A water coil hangs from the lid of a dryer's air cooler and comes out with it for washing. Design the seal under that lid.

Positions are from the lid's centre, x along its length.

- Lid and casing rim: 702 × 342 outside. The casing's mouth is 644 × 284.
- Lid screws, M8: x = ±110 and ±330 at y = ±158; also x = ±338 at y = 0.
- The coil's top plate, 636 × 120, lies level with the rim. Six M8 screws draw it up to the lid: x = −300, 238 and 306, at y = ±40.
- Two water pipes, 42 across at their widest, rise through 44 mm holes in the lid at x = 275, y = ±25. Air must not leak in round them.
- Up to 14 kPa of suction; damp air to 80 °C.
- To be opened and closed again many times.
- 25 a year.

There are two leaks to stop: round the lid's edge, and through the pipe holes. Since rim and coil plate lie level, one flat gasket can do both.

It is 2 mm silicone sheet, which is unharmed by damp air at 80 °C and springs back after each opening. Laser cutting needs no die for 25 a year.

The outer frame matches the rim, 702 × 342 with a 644 × 284 window, so it is 29 mm wide all round. A bridge 120 mm wide crosses the window over the coil's plate. It has two 44 mm holes for the pipes and six for the screws that squeeze it there. All screw holes are 9 mm.

As frame and bridge are one piece, the gasket lifts out with the lid and coil and cannot be put back out of line.

The part in build123d (millimetres):

```python
"""Cooler gasket. Its bridge lies on the coil's top plate, and seals the lid's holes for the headers."""

from build123d import *

BOTH = (1, -1)
GASKET_T = 2
BRACKET_T = 3
COOLER_W = 650
COOLER_D = 290
COOLER_T = 3
COOLER_RIM = 26
COOLER_SCREWS = [(x, s * (COOLER_D + COOLER_RIM) / 2) for x in (-330, -110, 110, 330) for s in BOTH] + [(s * (COOLER_W + COOLER_RIM) / 2, 0) for s in BOTH]
COIL_ROWS = (25, -25)
HEADER_X = 275
COIL_SCREWS = [(x, s * 40) for x in (-300, 238, 306) for s in BOTH]
COIL_PLATE = (120, 8)
CLEAR = {4: 4.5, 5: 5.5, 6: 6.6, 8: 9, 10: 11, 12: 13.5}
CUT = Mode.SUBTRACT


def holes(d, points=((0, 0),)):
    with Locations(*points):
        Circle(d / 2, mode=CUT)


def flat(w, h, t, *drilled, r=3, window=None):
    """An oblong plate on z = 0."""
    with BuildPart() as plate:
        with BuildSketch():
            RectangleRounded(w, h, r)
            if window:
                RectangleRounded(*window, 2, mode=CUT)
            for size, points in drilled:
                holes(size, points)
        extrude(amount=t)
    return plate.part


COOLER_TOP = (COOLER_W + 2 * COOLER_RIM, COOLER_D + 2 * COOLER_RIM)
COOLER_MOUTH = (COOLER_W - 2 * BRACKET_T, COOLER_D - 2 * COOLER_T)
HEADER_HOLES = (44, [(HEADER_X, y) for y in COIL_ROWS])

with BuildPart() as gasket:
    add(flat(*COOLER_TOP, GASKET_T, (CLEAR[8], COOLER_SCREWS), window=COOLER_MOUTH))
    add(flat(COOLER_W, COIL_PLATE[0], GASKET_T, (CLEAR[8], COIL_SCREWS), HEADER_HOLES, r=1))

result = gasket.part
```
